We need 400,000 shafts a year, each carrying one propeller of a toy quadcopter and the gear that drives it. Heights count from the shaft's lower end. The plastic gear has a 1.52 mm bore and fills the first 3.95 mm. Two bronze bushes of 2 mm bore stand at 4.05 to 6.05 mm and 16.05 to 18.05 mm; the shaft must run freely in them with 0.2 mm of end play and be kept from dropping out. The propeller's hexagonal socket, 2.56 mm across flats and 4.8 mm deep, ends at 24.95 mm, and an M1.6 screw enters 2.8 mm through its floor. Torque is 4.7 mN m at 5,800 rpm and 12 mN m at most, thrust is 0.37 N upward, and the craft lands on wet grass.

Wet grass and bronze bushes point to stainless steel, and 304 can be cold headed. Heading raises the collar and hexagon from wire without cutting away the rest of the length.

The gear's seat is 1.6 mm across and knurled, so it bites into the 1.52 mm bore. At 12 mN m its shear stress is 16 x 12 / (π x 1.6³) = 15 MPa. Above it the shaft steps up to the 1.97 mm journal, and that shoulder stops the gear at 3.95 mm. A 3 mm collar starts at 18.15 mm. Between gear and collar the two bushes have their 0.2 mm of end play.

The hexagon is 2.5 mm across flats and 6 mm long, and takes the torque so that the screw needn't. The M1.6 thread is 3.6 mm deep, beyond the screw's 2.8 mm, and the drill stops at 4.4 mm, still inside the hexagon.

The part in FreeCAD (millimetres):

```python
"""Rotor shaft. Knurled seat with a shoulder for the gear, journal, collar and tapped hexagon; the origin is at its lower end.

The constants that end in _Z, GEAR_HUB_TOP and SHAFT_TOP count from the seam between the craft's frames, 9.55 above that end.
The knurl is drawn as a plain cylinder, as wide as its crests.
"""

import math

import FreeCAD as App
import Part
from FreeCAD import Vector

MOTOR_SHAFT_OUT = 2.2
MOTOR_Z = -7.6
TOOTH_LEAD = 0.25
PINION_Z = MOTOR_Z - MOTOR_SHAFT_OUT  # the lower end of the motor's pinion, flush with the end of the motor's own shaft
GEAR_Z = PINION_Z + TOOTH_LEAD
BUSH_LENGTH = 2
BUSH_Z = (-5.5, 6.5)
END_PLAY = 0.2
JOURNAL_D = 1.97
KNURL_D = 1.6
COLLAR_D = 3
COLLAR_HEIGHT = 0.8
HEX_AF = 2.5
GEAR_HUB_TOP = BUSH_Z[0] - END_PLAY / 2
COLLAR_Z = BUSH_Z[1] + BUSH_LENGTH + END_PLAY / 2
PROP_SCREW_D = 1.6
TAP_DRILL_D = 1.25
TAP_DEPTH = 3.6
TAP_DRILL_DEPTH = 4.4
HUB_Z = 25
HUB_HOLE_DEPTH = 4.4
HUB_FLOOR = 5.2
SHAFT_TOP = HUB_Z - HUB_HOLE_DEPTH - HUB_FLOOR

seat, collar, top = GEAR_HUB_TOP - GEAR_Z, COLLAR_Z - GEAR_Z, SHAFT_TOP - GEAR_Z

lead = Part.makeCone(KNURL_D / 2 - 0.3, KNURL_D / 2, 0.5)
knurl = Part.makeCylinder(KNURL_D / 2, seat - 0.5, Vector(0, 0, 0.5))
journal = Part.makeCylinder(JOURNAL_D / 2, collar - seat, Vector(0, 0, seat))
flange = Part.makeCylinder(COLLAR_D / 2, COLLAR_HEIGHT, Vector(0, 0, collar))

hex_z = collar + COLLAR_HEIGHT
hex_r = HEX_AF / 2 / math.cos(math.pi / 6)
corners = [Vector(hex_r * math.cos(i * math.pi / 3), hex_r * math.sin(i * math.pi / 3), hex_z) for i in range(6)]
hexagon = Part.Face(Part.makePolygon(corners + corners[:1])).extrude(Vector(0, 0, top - hex_z))

shaft = lead.multiFuse([knurl, journal, flange, hexagon]).removeSplitter()

thread = Part.makeCylinder(PROP_SCREW_D / 2, TAP_DEPTH, Vector(0, 0, top - TAP_DEPTH))
drill = Part.makeCylinder(TAP_DRILL_D / 2, TAP_DRILL_DEPTH, Vector(0, 0, top - TAP_DRILL_DEPTH))

result = shaft.cut(thread).cut(drill)
Part.show(result)
```
